One half of a plasma torch's handle, this part meets the other half on the plane z = 0; x runs from the lead's end. At x = 0 it closes on a boot's 16 mm neck, whose tail it squeezes to 15 mm round the lead; at x = 150 on the head's 16 mm neck, in a 2.2 mm groove, with flats 17 mm apart behind. It bears a trigger, 8 mm wide and reaching down to y = -34, on a 3 mm pin at (120, -21), swinging 3.5°; a 5 mm spring at x = 109 that ends at y = -9.5; and a switch, 6.4 mm thick, at (95, -13), whose two 2.4 mm holes lie at (90.25, -11) and (99.75, -11). The other half has a seam lip, 1 mm thick and 1.5 mm high, and 4.2 mm spigots at (24, ±9.5) and (128, 9). A guard must leave a gloved finger 25 mm. 4,000 a year.

A hand holds it near an arc, so I take flame-retardant PA6 with 30% glass and mould everything in one piece. Parting on the seam lets seats, ribs and bosses all draw straight out.

The wall is 2.2 mm, as the head's groove asks. The grip swells to 29 mm across in the middle, and five low ribs, 0.5 mm high, give hold. A pod below houses trigger, spring and switch. Two thin ribs near the lead's end press on the boot's tail, and a block at the other end bears on the head's flat.

The guard is a bow 2.6 mm thick. Its inside lies at y = -63.4, which leaves 29 mm under the trigger's lowest point.

Along the seam a rebate takes the other half's lip with 0.1 mm of play. Three bosses take its spigots and a screw each, with the heads sunk in 4.5 mm wells.

The part in CadQuery (millimetres):

```python
"""Upper torch shell."""

from math import radians, tan
import cadquery as cq

GRIP_ROWS, GRIP_WALL = ((0, 12), (70, 14.5), (150, 12.5)), 2.2
GRIP_L, GRIP_R = GRIP_ROWS[2][0], GRIP_ROWS[1][1]
GRIP_SCREWS, GRIP_SCREW_Z, SCREW_WELL, SCREW_BOSS, SCREW_SPIGOT = ((24, 9.5), (24, -9.5), (128, 9)), 3, 4.5, 6.5, 4.2
GRIP_RIBS, GRIP_RIB_PITCH, GRIP_RIB_X, GRIP_RIB_SIZE, GRIP_RIB_H = 5, 2.8, 72, (76, 1.4), 0.5
LIP_T, LIP_H, LIP_PLAY = 1, 1.5, 0.1  # the lower shell's lip stands in a rebate of the upper one
POD_X, POD_Y, POD_HALF, POD_DRAFT, POD_ROOT_R = (62, 130), -25.2, 8, 2, 1
BOW_Y, BOW_W, BOW_HALF, BOW_RS = -66, 2.6, 4, (10, 34)
LEAD_CLAMP_XS = (9, 15)
LEAD_CLAMP_T = 1.5
LEAD_CLAMP_D = 15
HEAD_NECK_D = 16
HEAD_FLATS = 17
TRIGGER_PIVOT = (120, -21)
TRIGGER_TOP = -21.5
TRIGGER_HALF = 4
TRIGGER_SWING = 3.5
TRIGGER_STOP_X = 73.5
TRIGGER_PIN = 3
TRIGGER_SLOT = (71, 125.5)
MICROSWITCH_SIZE = (19.8, 10.2, 6.4)
MICROSWITCH_HOLE_Y = 2
TRIGGER_ROOM = TRIGGER_HALF + 0.3
TRIGGER_SPRING_X = 109
TRIGGER_SPRING_L = 12
MICROSWITCH_AT = (95, -13)
MICROSWITCH_PITCH = 9.5


def outline(points):
    """A closed outline; a corner (u, v, r) is rounded to r."""
    sketch = cq.Sketch().polygon([p[:2] for p in points + points[:1]])
    for u, v, r in (p for p in points if len(p) == 3):
        sketch = sketch.reset().vertices(cq.NearestToPointSelector((u, v, 0))).fillet(r)
    return sketch.reset()


def oblong(u0, u1, v0, v1):
    """The corners of a rectangle."""
    return [(u0, v0), (u1, v0), (u1, v1), (u0, v1)]


def prism(points, start, end, draft=0):
    """Extrudes an outline from the height start up to end."""
    return cq.Workplane("XY", origin=(0, 0, start)).placeSketch(outline(points)).extrude(end - start, taper=draft)


def rod(d, start, length, draft=0):
    """A round boss or pin from the point start upwards."""
    if draft:
        tip = d / 2 - length * tan(radians(draft))
        return cq.Workplane(obj=cq.Solid.makeCone(d / 2, tip, length, cq.Vector(*start)))
    return cq.Workplane("XY", origin=start).circle(d / 2).extrude(length)


def pod_corners(inset):
    """The outline of the pod for the trigger, made smaller by inset."""
    return [(POD_X[0] - 8 + inset, 0), (POD_X[0] + inset, POD_Y + inset, 4 - inset), (POD_X[1] - inset, POD_Y + inset, 4 - inset), (POD_X[1] + 8 - inset, 0)]


def grip_corners(inset):
    """The half section of the handle, made smaller by inset."""
    tail, belly, nose = [(x + inset * (1 - k), r - inset) for k, (x, r) in enumerate(GRIP_ROWS)]
    edge = max(1.5 - inset, 0.3)
    return [(tail[0], 0), (*tail, edge), (*belly, 300), (*nose, edge), (nose[0], 0)]


def grip_lip(play):
    """The band along the inside of the seam, broken at the screws and the three openings; play makes it larger all round."""
    height = LIP_H + play

    def plan(inset):
        return (
            prism(grip_corners(inset), 0, height)
            .mirror("XZ", union=True)
            .union(prism(pod_corners(inset), 0, height))
        )

    land = GRIP_WALL - LIP_T - play
    roots = cq.selectors.BoxSelector((POD_X[0] - 7, -GRIP_R, -1), (POD_X[1] + 7, -10, height + 1))
    return (
        plan(land)
        .edges("|Z").edges(roots).fillet(POD_ROOT_R + land)
        .cut(plan(GRIP_WALL + 4 * play))
        .cut(cq.Workplane("XY").pushPoints(GRIP_SCREWS).rect(SCREW_BOSS + 2 - 2 * play, 2 * SCREW_BOSS).extrude(height))
        .cut(cq.Workplane("XY").pushPoints([(0, 0), (GRIP_L, 0)]).rect(12 - 2 * play, 2 * GRIP_R).extrude(height))
        .cut(cq.Workplane("XY").center(sum(POD_X) / 2, POD_Y).rect(GRIP_L, 8 - 2 * play).extrude(height))
    )


def grip_body(inset):
    """The half of the handle above z = 0, with the pod for the trigger, made smaller all round by inset."""
    pod = prism(pod_corners(inset), 0, POD_HALF - inset, draft=POD_DRAFT).faces(">Z").edges().fillet(3 - inset)
    handle = cq.Workplane("XY").placeSketch(outline(grip_corners(inset))).revolve(180, (0, 0, 0), (1, 0, 0))
    # the edges where the pod meets the handle
    root = cq.selectors.BoxSelector((POD_X[0] - 12, -15, 1), (POD_X[1] + 12, -5, 15))
    return pod.union(handle).edges(root).fillet(POD_ROOT_R + inset)


def bow_corners(inset):
    """The outline of the trigger's guard, made smaller by inset."""
    back, front, low = POD_X[0] + 3 + inset, POD_X[1] - 0.5 - inset, BOW_Y + inset
    return [(back, POD_Y + 4), (back, low, BOW_RS[0] - inset), (front, low, BOW_RS[1] - inset), (front, POD_Y + 4)]


def grip_shell():
    """What both halves of the handle share: ribs, bosses, the lead's clamp, the seats of switch and spring, and the trigger's guard, bearing, slot and stop."""
    outer, room, proud = grip_body(0), grip_body(GRIP_WALL), grip_body(-GRIP_RIB_H)
    seat, (sx, sy) = TRIGGER_TOP + TRIGGER_SPRING_L, MICROSWITCH_AT
    stop = TRIGGER_TOP + (TRIGGER_PIVOT[0] - TRIGGER_STOP_X) * tan(radians(TRIGGER_SWING))

    for x, y in GRIP_SCREWS:
        room = room.cut(rod(SCREW_BOSS, (x, y, 0), GRIP_R, draft=-1))
    for x in LEAD_CLAMP_XS:
        room = room.cut(prism(oblong(x - LEAD_CLAMP_T / 2, x + LEAD_CLAMP_T / 2, -GRIP_R, GRIP_R), 0, GRIP_R, draft=-0.5))
        lead = cq.Workplane("YZ", origin=(x - LEAD_CLAMP_T, 0, 0)).circle(LEAD_CLAMP_D / 2).extrude(2 * LEAD_CLAMP_T)
        room = room.union(lead)
    room = (
        room.cut(rod(TRIGGER_PIN + 3, (*TRIGGER_PIVOT, TRIGGER_ROOM), GRIP_R))
        .cut(prism(oblong(TRIGGER_SPRING_X - 3.5, TRIGGER_SPRING_X + 3.5, seat, seat + 1.3), 0, GRIP_R, draft=-0.5))
        .cut(prism(oblong(GRIP_L - 5.5, GRIP_L, -8, 8), HEAD_FLATS / 2, GRIP_R))
        .cut(prism(oblong(TRIGGER_STOP_X, TRIGGER_STOP_X + 1.3, stop, stop + 6), 0, GRIP_R, draft=-0.5))
    )
    for side in (-1, 1):
        post = (sx + side * MICROSWITCH_PITCH / 2, sy + MICROSWITCH_HOLE_Y)
        room = room.cut(rod(3.2, (*post, MICROSWITCH_SIZE[2] / 2), GRIP_R, draft=-1))
        room = room.cut(rod(2.2, (*post, 0.5), 3))

    ribs = (
        cq.Workplane("XY", origin=(GRIP_RIB_X, 0, 0))
        .rarray(1, GRIP_RIB_PITCH, 1, GRIP_RIBS)
        .slot2D(*GRIP_RIB_SIZE)
        .extrude(2 * GRIP_R)
        .intersect(proud)
    )

    return (
        prism(bow_corners(0), 0, BOW_HALF, draft=2)
        .cut(prism(bow_corners(BOW_W), 0, BOW_HALF, draft=-2))
        .union(outer)
        .union(ribs)
        .cut(room)
        .cut(cq.Workplane("YZ").circle(HEAD_NECK_D / 2).extrude(GRIP_WALL))
        .cut(cq.Workplane("YZ", origin=(GRIP_L, 0, 0)).circle(HEAD_NECK_D / 2).extrude(-GRIP_WALL))
        .cut(rod(TRIGGER_PIN + 0.3, (*TRIGGER_PIVOT, 0), TRIGGER_HALF + 2.6))
        .cut(prism(oblong(*TRIGGER_SLOT, POD_Y - 1, POD_Y + GRIP_WALL + 0.5), 0, TRIGGER_ROOM, draft=1))
    )


part = grip_shell().cut(grip_lip(LIP_PLAY))
for x, y in GRIP_SCREWS:
    part = (
        part.cut(rod(2.4, (x, y, 0), GRIP_SCREW_Z))
        .cut(rod(SCREW_SPIGOT + 3 * LIP_PLAY, (x, y, 0), LIP_H))
        .cut(rod(SCREW_WELL, (x, y, GRIP_SCREW_Z), GRIP_R, draft=-1))
    )

result = part
```
